A choke switching at 25 kHz needs an earthed metal cover that also clamps it together. Heights count from the board, angles about the choke's axis. A plastic base 43.8 mm across spans 2.2 to 4.2 mm, on curved feet at 40° to 82°, −40° to −82° and 160° to 200°; pin bosses reach radius 20.1 mm. On it stand 29.4 mm of ferrite core, 42.4 mm across, and a spring washer 2.0 mm high that pushes up with 75 N. At ±90° the coil's live leads come down to pins 8.2 mm high, their outer flank at radius 20.5 mm. The 1.6 mm board has 1.8 mm earth holes at 0° and 180° on radius 22.25 mm. Space ends at radius 23.6 mm towards ±90° and 39.5 mm above the board. The yearly need is 800.

The cover must solder, screen and take a fold, so it is 0.5 mm C260 brass, nickel plated. A bore of 44 mm slips over the base. The roof's inner face is at 35.6 mm, which sets the washer to 2.0 mm, and a shallow crown brings the top to 36.7 mm.

Four tabs, 4.4 mm wide, fold under the base between its feet and end 0.4 mm clear of the bosses. One pair lies about 19 mm from the axis towards 0°, the other 10.5 mm towards 180°, so each tab of the nearer pair holds 75 × 19 / 29.5 / 2, about 24 N. Even at the tip, 1.5 mm out, that is 36 Nmm on 0.18 mm³, about 196 MPa, which drawn brass bears.

At ±90° a rib 0.9 mm proud gives the leads more room, and a notch up to 12 mm keeps the wall away from the live pins. Ribs rule out spinning, so the can is deep drawn. The blank is about 95 mm for a 45 mm can, a ratio of 2.1, too much for one draw. Two legs 1.3 mm wide pass through the board and are soldered to earth.

The part in CadQuery (millimetres):

```python
"""Can."""

import cadquery as cq

TAIL = 2.8  # leads end this far below the component side
CORE_H = 14.7
SPRING_H = 2
BASE_H = 4.2
BASE_T = 2
CAN_D, CAN_T, CAN_R, CAN_RIM = 45, 0.5, 1, 3.9
CAN_TOP = BASE_H + 2 * CORE_H + SPRING_H + CAN_T
BEAD_R, BEAD_PROUD, BEAD_TOP, NOTCH_W, NOTCH_TOP = 3.9, 0.9, 25.6, 5.6, 12
CROWN_D, CROWN_H = 11, 0.6
CAN_TAB_W, CAN_TAB_L, CAN_TAB_OFF, LEG_W = 4.4, 1.5, 10.5, 1.3


def can_form(inset, mouth):
    """The solid within the can's outer skin (inset 0) or its inner one (inset CAN_T)."""
    form = (
        cq.Workplane("XY", origin=(0, 0, mouth))
        .circle(CAN_D / 2 - inset)
        .extrude(CAN_TOP - inset - mouth)
        .edges(">Z")
        .fillet(CAN_R + CAN_T - inset)
    )
    crown = cq.Solid.makeCone(
        CROWN_D / 2 + 2 * CROWN_H, CROWN_D / 2, CROWN_H, pnt=cq.Vector(0, 0, CAN_TOP - inset)
    )
    form = form.union(cq.Workplane(obj=crown))
    bead_x = -(CAN_D / 2 + BEAD_PROUD - BEAD_R)
    post = (
        cq.Workplane("XY", origin=(bead_x, 0, BEAD_TOP))
        .circle(BEAD_R - inset)
        .extrude(mouth - BEAD_TOP)
    )
    dome = cq.Workplane("XY", origin=(bead_x, 0, BEAD_TOP)).sphere(BEAD_R - inset)
    for angle in (90, -90):
        form = form.union(post.rotate((0, 0, 0), (0, 0, 1), angle))
        form = form.union(dome.rotate((0, 0, 0), (0, 0, 1), angle))
    return form


folded = True

inside, under = CAN_D / 2 - CAN_T, BASE_H - BASE_T
outer, inner = can_form(0, -TAIL), can_form(CAN_T, -TAIL)

tabs = (
    cq.Workplane("XY", origin=(0, 0, CAN_RIM))
    .circle(CAN_D / 2)
    .circle(inside)
    .extrude(-(CAN_RIM - under + CAN_T + (0 if folded else CAN_TAB_L)))
)
if folded:
    tabs = tabs.union(
        cq.Workplane("XY", origin=(0, 0, under))
        .circle(inside)
        .circle(inside - CAN_TAB_L)
        .extrude(-CAN_T)
    )
tabs = tabs.intersect(
    cq.Workplane("XY")
    .pushPoints([(-CAN_TAB_OFF, 0)])
    .rect(CAN_TAB_W, CAN_D)
    .pushPoints([(CAN_D / 2, -CAN_TAB_OFF), (CAN_D / 2, CAN_TAB_OFF)])
    .rect(CAN_D / 2, CAN_TAB_W)
    .extrude(CAN_TOP, both=True)
)

notch = cq.Workplane("XY").box(NOTCH_W, 2 * CAN_D, NOTCH_TOP, centered=(True, True, False))
below_rim = (
    cq.Workplane("XY", origin=(0, 0, CAN_RIM))
    .rarray(1, CAN_D + LEG_W, 1, 2)
    .rect(2 * CAN_D, CAN_D)
    .extrude(-CAN_TOP)
)
can = (
    outer.cut(inner)
    .cut(notch)
    .cut(below_rim)  # leaves two earth legs
    .union(tabs)
)

result = can
```
